Background: a toy's cab has a clear, closed hood for windows. This piece adds the dark pillars, sills, door hinges and handles round it. Datum: the ground midway between the axles; x across, y back, z up, in mm.

- Hood, outside: at z 26 its corners are (±14.8, 0.2), (±17.2, 20.5), (±12.7, 35.5); its front and back bow out to y −0.93 and 36.5 at x = 0. It leans in 2.5° and has a flat top at z 59.5.
- Below: floor at z 26, rising from y 7.4 to wheel humps, which reach their full z 34.5 at y 18.4 after a rounding of 11 mm radius.
- The bonnet's back is at y −2.35, up to z 40.
- The roof comes down on the hood afterwards. Its underside has two grooves right across, at y 1.5 to 3.9 and 19.5 to 21.4, up to z 60.7.
- Doors are hinged at the middle pillar.
- Fingers press and pull on it; it must not come off or rattle loudly.
- 60,000 pieces a year.

Painting pillars on a clear hood would need masks on six leaning sides. A separate black ABS moulding costs less work and gives real relief.

The frame is a shell 1.1 mm thick that stands 0.2 mm off the hood. As the hood narrows upward, the frame simply drops over it, and its core has the same taper. At the front it ends 0.1 mm or more short of the bonnet.

The pillars are slender, about 2 mm wide at the front and 1.5 mm in the middle, and would spread if they ended free. So two bars, 1 mm thick, join their heads across the hood's top. They lie in the roof's grooves with 0.2 mm of play above them. The roof thus holds the frame down, and no other fixing is needed.

Sills 1.2 mm high follow the floor and the humps and tie the pillars' feet; behind the middle pillars they rise from 1.7 to 3.3 mm along the sides. Hinge pads stand 0.5 mm proud of the middle pillars, and a handle sits at each front pillar. Side slides form these outer faces.

CAD program (CadQuery, mm):

```python
"""Cab frame."""

from math import radians, tan
import cadquery as cq

WALL = 1.3
DECK = 22
FLOOR = 26
ARCH_TOP = 34.5
EAVE = 59.5
CAB = [(0, -1.2), (14.8, 0.2), (17.2, 20.5), (12.7, 35.5), (0, 36.8)]
CAB_BOW = 60  # radius of the front and back at x = 0
CAB_LEAN = 2.5
CAB_SEAT = [(5.5, DECK), (11.5, ARCH_TOP, 11), (45, ARCH_TOP), (45, DECK)]
TIES, TIE_TOP = ((1.7, 3.7), (19.7, 21.2)), 60.5  # join the pillars' heads under the roof
PILLARS = [(-4, FLOOR), (-4, 27.2), (0.3, 27.2), *[(y, TIE_TOP) for y in TIES[0]], (2.6, 27.2), (6.5, 27.2), (10.5, 35.7, 11),
           (20.1, 35.7), *[(y, TIE_TOP) for y in TIES[1]], (21.7, 36.2), (33, 37.8), (34, 35.7), (40, 35.7), (40, FLOOR)]
HINGE_HEIGHTS, HANDLE, FRAME_GAP = (40, 54.5), (3.8, 33.5), 0.2


def outline(corners):
    """A polygon whose corners may carry a fillet radius."""
    points = [corner[:2] for corner in corners]
    sketch = cq.Sketch().polygon(points + points[:1])
    for u, v, *radius in corners:
        if radius:
            sketch = sketch.vertices(cq.selectors.NearestToPointSelector((u, v, 0))).fillet(radius[0]).reset()
    return sketch


def across(side, x):
    """Extrudes a side outline from -x to x."""
    return cq.Workplane("YZ").placeSketch(side).extrude(x, both=True)


def cab(grow, top=EAVE):
    """The solid cab, grown outward from the glazing's outer face."""
    corners = CAB + [(-x, y) for x, y in CAB[-2:0:-1]]
    wire = cq.Workplane("XY").polyline(corners).close().offset2D(grow, "intersection").val()
    plan = cq.Sketch().face(wire).vertices("<Y or >Y").fillet(CAB_BOW + grow).reset()
    return cq.Workplane("XY", origin=(0, 0, FLOOR)).placeSketch(plan).extrude(top - FLOOR, taper=CAB_LEAN)


post_x, post_y = CAB[2]

# pillars, ties and handle
sides = across(outline(PILLARS), 25).union(
    cq.Workplane("YZ").moveTo(*HANDLE).ellipse(1.6, 2).extrude(25, both=True)
)
frame = cab(WALL, TIE_TOP).intersect(sides)

# hinges
pad = cq.Sketch().rect(3.2, 3).vertices().fillet(0.6).reset()
for z in HINGE_HEIGHTS:
    x = post_x + WALL + 0.5 - (z - FLOOR) * tan(radians(CAB_LEAN))
    frame = frame.union(across(pad, x).translate((0, post_y - 0.4, z)))

frame = frame.cut(cab(FRAME_GAP)).cut(across(outline(CAB_SEAT), 20))

result = frame
```
